The lift of a shelf-carrying robot stands on two upright aluminium walls. Under each wall we need a seat on the welded floor, which is 6 mm mild steel and comes out of welding slightly warped. The two seats must lie in one plane, or the lift's roller guides will bind.

Measured from the middle of the wall's foot:
- The foot is 460 mm long and 20 mm wide. Around -190 and 190 mm, two grooves for the guide blocks, each about 50 mm long and 11 mm deep, leave only 9 mm of that width.
- It has M8 threads at -150, -50, 50 and 150 mm, whose screws come up through the floor.
- An 8 mm locating pin at 125 mm stands 6 mm out of the foot. It is round on one wall, and a diamond pin with a 7.9 mm head on the other. The floor has an 8.02 mm hole under each.
- A floor stiffener's face runs 27 mm from the foot's centre line.

The worst load is 5.2 kN down on one wall. Indoor use. Each robot has two, so 600 a year.

Flatness matters here, not strength: less grooves and holes, the foot bears on about 7800 mm2, and 5.2 kN on that is under 0.7 MPa. Machining the whole floor would be slow, so a raised strip gives the cutter a small area to clean up.

The pad is S235, which welds to the floor. It is laser cut with extra stock on its top, welded on, and faced to 4 mm together with its partner in one cut. That puts both seats in one plane whatever the welding did.

It is as long as the wall's foot and 26 mm wide. The extra 3 mm on each side keeps the wall off the weld along the pad's edge, and 14 mm remain to the stiffener. Four 9 mm holes let the M8 screws through with play. One 8.02 mm hole takes the pin, which reaches 2 mm into the floor, so pad and floor are reamed together after welding. The round pin has a sliding fit and sets the lift's place. The diamond pin keeps the lift from turning, and doesn't jam if the holes' distance is slightly off. The screws only clamp.

The part in build123d (millimetres):

```python
"""Lift pad. The origin is the middle of its underside, 4 mm below the wall's foot."""

from build123d import *

CLEAR = {3: 3.4, 4: 4.5, 5: 5.5, 6: 6.6, 8: 9}
DOWEL_HOLE = 8.02
LIFT_PAD = (26, 4)
WALL_HALF = 230
WALL_FOOT_X = (-150, -50, 50, 150)
WALL_DOWEL_X = 125
UP, DOWN = (Align.CENTER, Align.CENTER, Align.MIN), (Align.CENTER, Align.CENTER, Align.MAX)


def over(points, z=0):
    """Places on a face that looks up."""
    return [Pos(x, y, z) for x, y in points]


def drilled(places, d, depth):
    with Locations(*places):
        Cylinder(d / 2, depth, align=DOWN, mode=Mode.SUBTRACT)


with BuildPart() as part:
    Box(2 * WALL_HALF, *LIFT_PAD, align=UP)
    drilled(over([(x, 0) for x in WALL_FOOT_X], LIFT_PAD[1]), CLEAR[8], LIFT_PAD[1])
    drilled(over([(WALL_DOWEL_X, 0)], LIFT_PAD[1]), DOWEL_HOLE, LIFT_PAD[1])

result = part.part
```
